A stepper motor's can, 26.2 mm across, is clamped between two lengths of mast. This part ties the upper length to the can.

Datum: the can's flat upper rim, with the motor's axis as centre.
- Two M2.5 screws pass the can at 17.5 mm either side, on the 0° line, and pull this part down on the rim with up to 600 N each. Their heads lie on top, 2.5 mm high.
- The mast, 25.4 mm across, stands on top. It has four M2.5 threads at 9.8 mm radius, at 45° and every 90° from there. They lie over the can, so nothing may stand out below.
- A 13.05 mm centring ring passes through the middle into the mast.
- A sliding collar comes down to 7.5 mm above the rim.

The place is dry. One piece a year.

The screws pull 4.4 mm outside the can's rim, so the ears bend, and that sets material and thickness. At the rim the ear is 15 mm wide. In 2.5 mm sheet the stress is 600 × 4.4 / (15 × 2.5²/6) = 170 MPa. The disc carries the same bending between the ears, and beside the centre hole only 13.5 mm of width is left: 600 × 4.4 / (13.5 × 2.5²/6) = 190 MPa, just over half the yield of S355. The screw heads then top out at 5 mm, which leaves 2.5 mm under the collar.

The outline is laser cut: a 13.3 mm radius disc that covers the can, drawn out along tangents to 4 mm radius ears. The tangents keep the ear wide where it bends.

The mast's four screws enter from the can's side, and their holes are countersunk to 5.6 mm so that the heads lie flush. The centre hole is 13.1 mm, a close fit on the ring. The ear holes are 2.7 mm, free on their screws, so that the ring does the centring.

The model, in FreeCAD:

```python
"""Upper flange, drawn upside down: the countersunk face at z = 2.5 lies on the can's rim, and the mast stands on the face at z = 0."""

import math
import FreeCAD as App
import Part
from FreeCAD import Vector

CLEARANCE_HOLE = {2.5: 2.7, 3: 3.4}
STEEL_T = 2.5
MAST_SCREW_R = 9.8
CSK_D = 5.6
FLANGE_SCREW_ANGLES = (45, 135, 225, 315)
RING_HOLE = 13.1
FLANGE_R, EAR_R, EAR_SPAN = 13.3, 4, 35


def polar(r, angle, z=0):
    return Vector(r * math.cos(math.radians(angle)), r * math.sin(math.radians(angle)), z)


def bore(body, at, way, d, depth, lead_in=0.0):
    """A flat-bottomed hole from a point on a face, with a 45 degree lead-in."""
    body = body.cut(Part.makeCylinder(d / 2, depth, at, way))
    if lead_in:
        body = body.cut(Part.makeCone(d / 2 + lead_in, d / 2, lead_in, at, way))
    return body


def countersunk(body, at, depth):
    """Down from a face, for an M2.5 screw."""
    return bore(body, at, Vector(0, 0, -1), CLEARANCE_HOLE[2.5], depth, (CSK_D - CLEARANCE_HOLE[2.5]) / 2)


def lobed(big, small, reach, angles):
    """A circle drawn out to smaller ones along its tangents."""
    lean = math.degrees(math.acos((big - small) / reach))
    edges = []
    for a, following in zip(angles, angles[1:] + (angles[0] + 360,)):
        tip = polar(reach, a)
        start, end = tip + polar(small, a - lean), tip + polar(small, a + lean)
        edges += [
            Part.LineSegment(polar(big, a - lean), start).toShape(),
            Part.Arc(start, tip + polar(small, a), end).toShape(),
            Part.LineSegment(end, polar(big, a + lean)).toShape(),
            Part.Arc(polar(big, a + lean), polar(big, (a + following) / 2), polar(big, following - lean)).toShape(),
        ]
    return Part.Face(Part.Wire(edges))


def flange_outline():
    return lobed(FLANGE_R, EAR_R, EAR_SPAN / 2, (0, 180))


centre_hole = RING_HOLE
ear_hole = CLEARANCE_HOLE[2.5]

flange = flange_outline().extrude(Vector(0, 0, STEEL_T))
flange = flange.cut(Part.makeCylinder(centre_hole / 2, STEEL_T))
for x in (-EAR_SPAN / 2, EAR_SPAN / 2):
    flange = flange.cut(Part.makeCylinder(ear_hole / 2, STEEL_T, Vector(x, 0, 0)))
for a in FLANGE_SCREW_ANGLES:
    flange = countersunk(flange, polar(MAST_SCREW_R, a, STEEL_T), STEEL_T)

result = flange
Part.show(result)
```
